Design the fixed half of an air bearing. Datum: its lower thrust face, on the axis, z up.
- Rotor: an aluminium shaft, 59.976 mm across and 46.024 mm between a 140 mm plate above and a 106 mm plate below. It turns at 1,200 rpm.
- Housing: 110 mm bore, top face at z = 39.5, eight M4 threads on a 125 mm circle from 22.5 degrees, a 3 mm dowel at (-62.5, 0). Air at 5.5 bar enters through the bore at z = 13.5; exhaust leaves at z = 23.
- Bought parts: O-rings 107 x 1.5; 0.15 mm jewel orifices in brass settings, either plain, 3.5 x 3.05 mm, or cone-nosed, 3 mm across.

It carries 290 N down, 29 N sideways at z = 62.5 and 3.5 N m of tilt. Bearing and shaft may warm by 30 K. Yearly need: 200.

The shaft leaves 0.012 mm all round if the bore is 60 mm and the thrust faces are 46 mm apart. Aluminium follows the shaft as both warm. The sleeve is turned, ground with room for the coat, hard-anodised and lapped.

The upper land runs from 71 to 110 mm, 5,540 mm2, so 290 N adds only 0.052 MPa to the pressure there. Eight upright drillings on an 88 mm circle join two outer galleries and feed both thrust faces; radial drillings from the galleries feed two journal rows. Orifice seats are 0.02 mm tight and end on a shoulder or cone. The plain settings stand 0.05 mm proud and are lapped flush.

A groove in the middle of the bore and reliefs inside the lands exhaust through 3 mm drillings. Four O-ring grooves leave 1.15 mm to the housing's bore and squeeze the cord 23%. The flange is 6 mm thick; its screw heads sink 0.2 mm below its top, clear of the turning plate.

The part in build123d (millimetres):

```python
"""Bearing sleeve."""

import math
from build123d import *

def polar(radius, angle):
    return radius * math.cos(math.radians(angle)), radius * math.sin(math.radians(angle))


def bolt_circle(diameter, count, start=0):
    return [polar(diameter / 2, start + 360 * k / count) for k in range(count)]


CLEARANCE = {2: 2.4, 3: 3.4, 4: 4.5, 5: 5.5, 6: 6.6}
COUNTERBORE = {3: 6, 4: 7.5, 5: 9.5, 6: 13}
DOWEL_SLIP_D = 3.2
EDGE = 0.5  # edge break and lead-in
LEAD_IN = 1  # where the sleeve enters the housing
BORE_PLAY = 0.1
BORE = 110
AIR_D, FEED_D = 3, 2.5  # exhaust and supply drillings of the sleeve
GLAND = 1.15
JOURNAL_D, SLEEVE_L = 60, 46
NECK_D, NECK_T = 139, 6
RELIEF, RELIEF_D, LAND_D = 0.5, 71, 110
SLEEVE_SEAT = SLEEVE_L - RELIEF - NECK_T
SLEEVE_MID = SLEEVE_L / 2
ROWS = [SLEEVE_MID - 9.5, SLEEVE_MID + 9.5]  # journal orifices
RING_GROOVES = [SLEEVE_MID + step for step in (-14, -5, 5, 14)]
RING_GROOVE_W, GALLERY_W, GALLERY_DEPTH, VENT_DEPTH = 2, 4, 1.5, 1
FEED_ANGLES, FEED_CIRCLE = [45 * k for k in range(8)], 88
VENT_ANGLES, VENT_CIRCLE = [112.5, 292.5], 67
FEEDS = [polar(FEED_CIRCLE / 2, angle) for angle in FEED_ANGLES]
VENTS = [polar(VENT_CIRCLE / 2, angle) for angle in VENT_ANGLES]
ORIFICE_D = 3.5
JOURNAL_ORIFICE_D = 3
ORIFICE_L = 3
ORIFICE_GRIP = 0.02
ORIFICE_EASE = 0.2
MOUTH_D, MOUTH_L, DRILL_POINT = 0.7, 0.5, 118
CONE_SLOPE = 1 / math.tan(math.radians(DRILL_POINT / 2))
JOURNAL_SEAT_R = JOURNAL_D / 2 + MOUTH_L + (JOURNAL_ORIFICE_D - ORIFICE_GRIP - MOUTH_D) / 2 * CONE_SLOPE  # where the cone begins
SLEEVE_SCREWS = bolt_circle(125, 8, 22.5)
SLEEVE_SCREW_SEAT = 1.8
SLEEVE_DOWEL = polar(62.5, 180)
DOWN = (Align.CENTER, Align.CENTER, Align.MAX)


def top(points, z):
    return [Location((x, y, z)) for x, y in points]


def under(points, z):
    return [Location((x, y, z), (180, 0, 0)) for x, y in points]


def radial(angles, radius, z):
    return [Rot(Z=angle) * Pos(radius, 0, z) * Rot(Y=90) for angle in angles]


def drill(d, depth):
    Cylinder(d / 2, depth, align=DOWN, mode=Mode.SUBTRACT)


def counterbore(size, sink, depth):
    drill(COUNTERBORE[size], sink)
    drill(CLEARANCE[size], depth)


def broken(corners):
    """Points (radius, z) from corners (diameter, z) or (diameter, z, chamfer)."""
    plain, points = [Vector(c[0] / 2, c[1]) for c in corners], []
    for k, corner in enumerate(corners):
        ends = (plain[k - 1], plain[(k + 1) % len(plain)]) if len(corner) == 3 else ()
        points += [plain[k] + (end - plain[k]).normalized() * corner[2] for end in ends] or [plain[k]]
    return [(p.X, p.Y) for p in points]


def half_section(corners):
    """The sketch that a turned piece is revolved from."""
    with BuildSketch() as sketch:
        Polygon(*broken(corners), align=None)
    return Plane.XZ * sketch.sketch


def ring_groove(outer, inner, z, width):
    with BuildSketch() as sketch:
        with Locations(((outer + inner) / 4, z)):
            Rectangle((outer - inner) / 2, width)
    revolve(Plane.XZ * sketch.sketch, Axis.Z, mode=Mode.SUBTRACT)


SLEEVE_SECTION = [
    (JOURNAL_D, RELIEF, EDGE), (RELIEF_D - 2 * RELIEF, RELIEF), (RELIEF_D, 0), (BORE - BORE_PLAY, 0, LEAD_IN),
    (BORE - BORE_PLAY, SLEEVE_SEAT), (NECK_D, SLEEVE_SEAT, EDGE), (NECK_D, SLEEVE_L - RELIEF, EDGE),
    (LAND_D + 2 * RELIEF, SLEEVE_L - RELIEF), (LAND_D, SLEEVE_L), (RELIEF_D, SLEEVE_L),
    (RELIEF_D - 2 * RELIEF, SLEEVE_L - RELIEF), (JOURNAL_D, SLEEVE_L - RELIEF, EDGE)]
JOURNAL_FEED_SECTION = [
    (0, JOURNAL_D / 2 - 1), (MOUTH_D, JOURNAL_D / 2 - 1), (MOUTH_D, JOURNAL_D / 2 + MOUTH_L), (JOURNAL_ORIFICE_D - ORIFICE_GRIP, JOURNAL_SEAT_R),
    (JOURNAL_ORIFICE_D - ORIFICE_GRIP, JOURNAL_SEAT_R + ORIFICE_L), (JOURNAL_ORIFICE_D + ORIFICE_EASE, JOURNAL_SEAT_R + ORIFICE_L + ORIFICE_EASE / 2),
    (JOURNAL_ORIFICE_D + ORIFICE_EASE, BORE / 2), (0, BORE / 2)]

with BuildPart() as journal_feed:
    revolve(half_section(JOURNAL_FEED_SECTION), Axis.Z)
with BuildPart() as sleeve:
    revolve(half_section(SLEEVE_SECTION), Axis.Z)
    for z in RING_GROOVES:
        ring_groove(BORE, BORE - 2 * GLAND, z, RING_GROOVE_W)
    for z in (*ROWS, SLEEVE_MID):
        ring_groove(BORE, BORE - 2 * GALLERY_DEPTH, z, GALLERY_W)
    ring_groove(JOURNAL_D + 2 * VENT_DEPTH, JOURNAL_D - 1, SLEEVE_MID, GALLERY_W)
    # The upright feeds join both galleries and end in the seats of the thrust orifices
    with Locations(top(FEEDS, SLEEVE_L)):
        drill(FEED_D, SLEEVE_L)
    with Locations(top(FEEDS, SLEEVE_L) + under(FEEDS, 0)):
        drill(ORIFICE_D - ORIFICE_GRIP, ORIFICE_L)
    with Locations([place for z in ROWS for place in radial(FEED_ANGLES, 0, z)]):
        add(journal_feed.part, mode=Mode.SUBTRACT)
    with Locations(top(VENTS, SLEEVE_L)):
        drill(AIR_D, SLEEVE_L)
    with Locations(radial(VENT_ANGLES, BORE / 2, SLEEVE_MID)):
        drill(AIR_D, (BORE - JOURNAL_D) / 2 + 1)
    with Locations(top(SLEEVE_SCREWS, SLEEVE_L - RELIEF)):
        counterbore(4, NECK_T - SLEEVE_SCREW_SEAT, NECK_T)
    with Locations(top([SLEEVE_DOWEL], SLEEVE_L - RELIEF)):
        drill(DOWEL_SLIP_D, NECK_T)

result = sleeve.part
```
